- Four of these hold two shelf rails above the base plate of a bottle stand. A laboratory instrument stands on the rails.
- The posts stand on a 242 × 334 mm rectangle.
- Below: an M4 stud rises 10 mm out of the plate on the post's axis.
- Above: an M4 screw comes down through the rail and reaches 9 mm below the rail's underside.
- Bottles 148 mm tall stand on the same plate and must slide under the rails. The rails may lie at most 165 mm above the plate.
- Load: 135 N in all, up to 70 N on one post, and a level push of 10 N shared by the four.
- Wet bench, in full view.
- 6,000 a year.

Bottle height fixes the length: 150 mm leaves 2 mm over a 148 mm bottle. I turn the post from 12 mm 6061-T6 bar, because turning gives square end faces, and those keep the stand upright without braces. Strength is no issue: 70 N on the 100 mm² ring around the thread is 0.7 MPa.

Stiffness and seat width settle the diameter. With 2.5 N at its free end the post bends 2.5 × 150³ / (3 × 69,000 × 1,018) = 0.04 mm. An 8 mm post would bend five times as far and leave a ring only 2 mm wide around the M4 thread.

Both ends are tapped M4, 14 mm deep, which is more than stud or screw needs. They are alike, so the post fits either way up. A 0.4 mm chamfer takes off the sharp edges, and black anodising suits the wet bench.

The part in CadQuery (millimetres):

```python
"""Stand post."""

import cadquery as cq

CHAMFER = 0.4  # takes the sharp edge off both ends
POST_D = 12
POST_H = 150
POST_TAP = 14

post = cq.Workplane("XY").circle(POST_D / 2).extrude(POST_H).edges("%CIRCLE").chamfer(CHAMFER)

for end, way in ((0, 1), (POST_H, -1)):
    tap = (
        cq.Workplane("XZ")
        .polyline([
            (0, end),
            (2, end),
            (2, end + way * POST_TAP),
            (1.65, end + way * POST_TAP),
            (1.65, end + way * (POST_TAP + 3)),
            (0, end + way * (POST_TAP + 4)),
        ])
        .close()
        .revolve(360, (0, 0), (0, 1))
    )
    post = post.cut(tap)

result = post
```
